A battery pack of 2.1 kg, worn on a walking person's back, is held between a flat plate and two bent metal lips, one along its top edge and one along its bottom edge, and it needs something on the plate and on the lip at each of these edges so that it can't rattle or chafe. Measured from the pack's middle, the pack ends at 67 mm with edges rounded to 4 mm, and each lip is flat from 54.2 to 65.2 mm and 110 mm long; the gap between the pack and either metal face is 2 mm. The place is dry and indoors, and we need 200 pieces a year.

The strip has to fill a 2 mm gap with some preload, so I cut it from 3 mm foam and let the gap squeeze it by a third. Foam also takes up the tolerance of a shrink-sleeved pack, which a hard spacer wouldn't.

Lip and pack are both flat only from 54.2 to 63 mm, where the pack's rounded edge begins. That leaves 8.8 mm, so the strip is 8 mm wide. It is 104 mm long and stays 3 mm inside each end of the lip. Two strips share the pack's weight on one face: 21 N over 2 × 832 mm² is about 0.013 MPa, which soft foam carries easily.

The corners are rounded to 3 mm so that they don't peel. One plain shape serves all four places, cut from sheet and glued down.

The part in OpenSCAD (millimetres):

```openscad
// Battery pad, drawn about its own middle, with z = 0 on one face. In place, that middle lies 59 mm above or below the pack's middle.

$fn = 96;

FOAM_T = 3;
CRADLE_W = 110;
CRADLE_LIP = 14;

w = CRADLE_W - 6;
h = CRADLE_LIP - 6;
t = FOAM_T;
r = 3;

module block(x0, x1, y0, y1, r) {
    translate([x0 + r, y0 + r])
        offset(r = r)
            square([x1 - x0 - 2 * r, y1 - y0 - 2 * r]);
}

linear_extrude(height = t)
    block(-w / 2, w / 2, -h / 2, h / 2, r);
```
